A survey drone carries its positioning unit on top of a thin mast, away from the power wiring. This part joins the two.

- Mast: a plain 5 mm rod, cut square, with no thread or cross-hole.
- Unit: a round puck, 56 mm across and 33 g, with a flat, plain underside. Its lead leaves downward, 17 mm from the centre, and must not be pinched.
- The puck must sit square to the rod and stay at a fixed height.
- It contains a compass, so nothing magnetic may be near it.
- Loads are light: about 1 N in a hard landing. The mast folds down for transport.
- 2,000 a year.

Both neighbours are plain, so both joints are bonded, and the part is there to give the adhesive area and alignment. It is round throughout, and I turn it from 6061 bar, which is not magnetic.

The 9 mm stem has a blind bore, 5.1 mm wide and 8 mm deep. That leaves 0.05 mm all round for adhesive, and the bore's depth keeps the puck square. The rod stops on the floor of the bore, which fixes the height without a jig. The bond is π x 5 x 8 = 126 mm², ample for 1 N.

The top is a disc 28 mm across and 2 mm thick, faced flat for the puck. Its edge is 14 mm from the centre, so the lead at 17 mm passes outside. A small cone under the disc leads into the stem, and the whole part is 12 mm high.

CAD program (CadQuery, mm):

```python
"""Puck seat."""

import cadquery as cq

SEAT_PLAY = 0.1
MAST_D = 5
SEAT_D, SEAT_T, SEAT_STEM, SEAT_H, SEAT_DEPTH = 28, 2, 9, 12, 8

bore, stem, under = (MAST_D + SEAT_PLAY) / 2, SEAT_STEM / 2, SEAT_H - SEAT_T

result = (
    cq.Workplane("XZ")
    .polyline([
        (bore, 0),
        (stem - 0.5, 0),
        (stem, 0.5),
        (stem, under - 1),
        (stem + 1, under),
        (SEAT_D / 2, under),
        (SEAT_D / 2, SEAT_H),
        (0, SEAT_H),
        (0, SEAT_DEPTH),
        (bore, SEAT_DEPTH),
    ])
    .close()
    .revolve(360, (0, 0, 0), (0, 1, 0))
)
```
